A robot claw's frame has two flat plates, and this part joins them at the back and bolts the claw to its arm. Datum: centre of the rear face, y across, z up, in mm.

- The plates' inner faces are 47 apart. Each has two M3 screws at y = ±20.3, 6.3 ahead of the rear face, with nuts 5.5 across flats on the inside.
- The arm's plate lies flat on the rear face. Its four M3 screws, on a 24 mm square, come from behind and stand out 4 to 8.
- Further screw heads stand out of the arm's plate within a central 19.6 circle.
- A servo body begins 16.8 ahead of the rear face, so only a flat spanner, from the side, reaches in there.
- Load: 0.2 kg held 115 ahead of the face, plus the claw; 0.35 N m in all.
- Dry indoor use. Keep it light.
- Yearly need: 2,000, without dies.

Two plates and a rear face call for a channel: one laser-cut blank of 1.9 mm sheet with two bends. I use 5052-H32 because it takes an inside radius of one thickness. That tight bend lets a nut sit 6.3 mm from the rear face with 1.65 mm between its flat and the web. The four holes for the plates' screws end only 0.9 mm from the bends and would be pulled oval if they were cut in the blank, so they are drilled after bending.

A loose nut would have to be held in there with a spanner while its screw is turned from behind, so the web has four 4.2 mm holes for self-clinching nuts. A 20 mm window clears the arm's screw heads.

The load is small. 0.35 N m over 47 mm is 7.4 N at each plate, 11.5 mm beyond the arm's screws. Across the two tabs, 26.6 mm together, that gives 6 × 7.4 × 11.5 / (26.6 × 1.9²) = 5 MPa. So I can cut metal away: the sides are waisted to 32 mm, which saves about 2.7 g, and notches leave four tabs, each 13.3 mm wide and centred on its screw.

The model, in build123d:

```python
"""Rear bracket. The origin lies level with the plates' screws, 6.3 mm ahead of the centre of the rear face; +x points to the rear."""

from build123d import *

SHEET = 1.9  # the stock gauge for 2 mm sheet
BEND_R = SHEET
CORNER_R = 2
M3_CLEAR = 3.2
CLINCH_HOLE = 4.2
WEB_OUT = 6.3  # screws to the web's outer face, wide enough for a nut beside a bend of one thickness
FRAME_H = 47  # between the plates
REAR_SCREW_Y = 20.3
FRAME_HALF = 27
NOTCH_HALF = 13.7
REAR_LIP, REAR_NOTCH_DOWN, REAR_NOTCH_ROUND = 5.5, 6.5, 2.5
WAIST_R, WAIST_HALF = 17.5, 16
WRIST_PITCH = 24  # a square of four M3 nuts; the host's wrist plate is screwed on from behind, beside its own servo
WRIST_WINDOW = 20  # clears the five screw heads of a 25T disc horn on that plate
WRIST_NUTS = [(i * WRIST_PITCH / 2, j * WRIST_PITCH / 2) for j in (-1, 1) for i in (-1, 1)]


def channel_section(height, lip):
    with BuildSketch(Plane.XZ) as section:
        for inset, mode in ((0, Mode.ADD), (SHEET, Mode.SUBTRACT)):
            with Locations((WEB_OUT - inset, 0)):
                RectangleRounded(height, height - 2 * inset, BEND_R + SHEET - inset, align=(Align.MAX, Align.CENTER), mode=mode)
        split(bisect_by=Plane.YZ.offset(-lip))
    return section.sketch


section = channel_section(FRAME_H, REAR_LIP)
with BuildPart() as bracket:
    extrude(section, amount=FRAME_HALF, both=True)
    with BuildSketch(Plane.YZ):  # the notches leave four tabs
        with GridLocations(0, FRAME_H, 1, 2):
            RectangleRounded(2 * NOTCH_HALF, 2 * REAR_NOTCH_DOWN, REAR_NOTCH_ROUND)
        with GridLocations(2 * (WAIST_HALF + WAIST_R), 0, 2, 1):
            Circle(WAIST_R)
        Circle(WRIST_WINDOW / 2)
        with Locations(*WRIST_NUTS):
            Circle(CLINCH_HOLE / 2)
    extrude(amount=WEB_OUT, both=True, mode=Mode.SUBTRACT)
    fillet(bracket.edges().filter_by(Axis.Z).group_by(Axis.X)[0], CORNER_R)
    waist_ends = [e for e in bracket.edges().filter_by(Axis.X) if abs(e.center().Y) > FRAME_HALF - 0.01 and abs(e.center().Z) < WAIST_R]
    fillet(waist_ends, CORNER_R)
    with GridLocations(0, 2 * REAR_SCREW_Y, 1, 2):
        Hole(M3_CLEAR / 2)

result = bracket.part
```
